- Backs the centre of a pump diaphragm on the crank side and passes tightening torque to the stud that holds the stack.
- Stack, from the rod outward: flat shims (28 mm across, on the rod's 13 mm end), this part, the diaphragm (1.25 mm, to be squeezed to 1.0), a clamping disc. The stud's neck, 8 mm square with 1 mm corners, spans the 8 mm from shims to clamping disc.
- The diaphragm is free from radius 18 mm outward. At the top of the stroke it slopes 17° toward the crank, while the rod rocks about 3° each way.
- Room: a bore of 52 mm, whose floor is 2 mm below the shims' upper face at the bottom of the stroke.
- Service: with the diaphragm's rim folded up, a key must reach this part from above, inside that bore, and turn it with 5 N·m.
- Loads: 180 N from gas pressure, about 1 kN from the squeezed rubber (estimate).
- 12,000 a year; 10 to 40 °C ambient.

The key decides the outline. Ten flats, 46 mm across, let a fork with blades 1.5 × 14 mm fit at every 36°. The blades' corners reach sqrt(24.5² + 7²) = 25.5 mm from the axis, inside the bore's 26.

The height is 7 mm: the neck's 8 less 1 of squeezed rubber. A tapered square hole, 8.2 mm at its narrow end, turns the stud.

On top, a recess 0.6 mm deep between radii 7.5 and 15 leaves two lands, so the squeeze acts on narrow bands. Two holes, 2.8 mm at their narrowest, vent the recess to the crankcase. From about radius 18 the rim falls away at 30° over an 8 mm radius. The diaphragm rolls on that radius and stays free at 17° plus the rocking.

A ring groove 4 mm deep in the underside takes out moving mass and leaves walls of 2.1 mm or more, which suit casting. With 12,000 a year I die-cast it in A380 to size, with 3° draft and no machining.

The part in FreeCAD (millimetres):

```python
"""Support disc. Only the lands on both sides of the recess squeeze the rubber, with about 1 kN.
The diaphragm key is a fork that comes from above: the diaphragm's rim folds up between its two blades (46 apart, 1.5 x 14),
which pass down inside the head bore onto the flats."""

import math

import FreeCAD as App
import Part
from FreeCAD import Vector

CORE_DRAFT = 3
BEND_IN = 18
ROLL = 8
NECK_HOLE = 8.2
SUPPORT_AF, SUPPORT_T, RECESS_FROM, RECESS_TO, RECESS_H = 46, 7, 7.5, 15, 0.6
SUPPORT_FALL = 4  # the rim falls away, so that the diaphragm stays free at the top of the stroke and while the rod rocks
SUPPORT_CORE = [(7.5, 0), (8, 4, 1), (19, 4, 2), (20.5, 0)]


def outline(points):
    """A closed polygon in XY; a third number rounds that corner."""
    corners = [Vector(p[0], p[1], 0) for p in points]
    starts, ends, arcs = [], [], []
    for i, p in enumerate(points):
        corner = corners[i]
        if len(p) > 2 and p[2]:
            u = (corners[i - 1] - corner).normalize()
            v = (corners[(i + 1) % len(corners)] - corner).normalize()
            half = u.getAngle(v) / 2
            start = corner + u * (p[2] / math.tan(half))
            end = corner + v * (p[2] / math.tan(half))
            middle = corner + (u + v).normalize() * (p[2] / math.sin(half) - p[2])
            arcs.append(Part.Arc(start, middle, end).toShape())
        else:
            start = end = corner
            arcs.append(None)
        starts.append(start)
        ends.append(end)
    edges = []
    for i, arc in enumerate(arcs):
        if arc:
            edges.append(arc)
        edges.append(Part.LineSegment(ends[i], starts[(i + 1) % len(starts)]).toShape())
    return Part.Wire(edges)


def turned(points):
    """An (r, z) outline, revolved about z."""
    face = Part.Face(outline(points))
    face.rotate(Vector(0, 0, 0), Vector(1, 0, 0), 90)
    return Part.makeSolid(face.revolve(Vector(0, 0, 0), Vector(0, 0, 1), 360))


def tapered(bottom, top):
    """A drafted prism from the bottom outline to the top one, SUPPORT_T high."""
    return Part.makeLoft([outline(bottom), outline(top).translated(Vector(0, 0, SUPPORT_T))], True, True)


def decagon(apothem, radius):
    r = apothem / math.cos(math.pi / 10)
    return [(r * math.cos(i * math.pi / 5), r * math.sin(i * math.pi / 5), radius) for i in range(10)]


def square(side, radius):
    h = side / 2
    return [(-h, -h, radius), (h, -h, radius), (h, h, radius), (-h, h, radius)]


floor = SUPPORT_T - RECESS_H
draft = SUPPORT_T * math.tan(math.radians(CORE_DRAFT))

body = tapered(decagon(SUPPORT_AF / 2, 3), decagon(SUPPORT_AF / 2 - draft, 3 - draft))
body = body.common(turned([(0, 0), (25, 0), (25, SUPPORT_T - SUPPORT_FALL), (BEND_IN, SUPPORT_T, ROLL), (0, SUPPORT_T)]))  # the diaphragm rolls on this slope
body = body.cut(turned(SUPPORT_CORE))
body = body.cut(turned([(RECESS_FROM, SUPPORT_T), (RECESS_FROM + 1, floor), (RECESS_TO - 1, floor), (RECESS_TO, SUPPORT_T)]))
body = body.cut(tapered(square(NECK_HOLE, 1), square(NECK_HOLE + 2 * draft, 1 + draft)))
for side in (-1, 1):  # they vent the recess to the crankcase
    body = body.cut(Part.makeCone(1.2, 1.2 + draft, SUPPORT_T, Vector(side * (RECESS_FROM + RECESS_TO) / 2, 0, 0)))

result = body.removeSplitter()
Part.show(result)
```
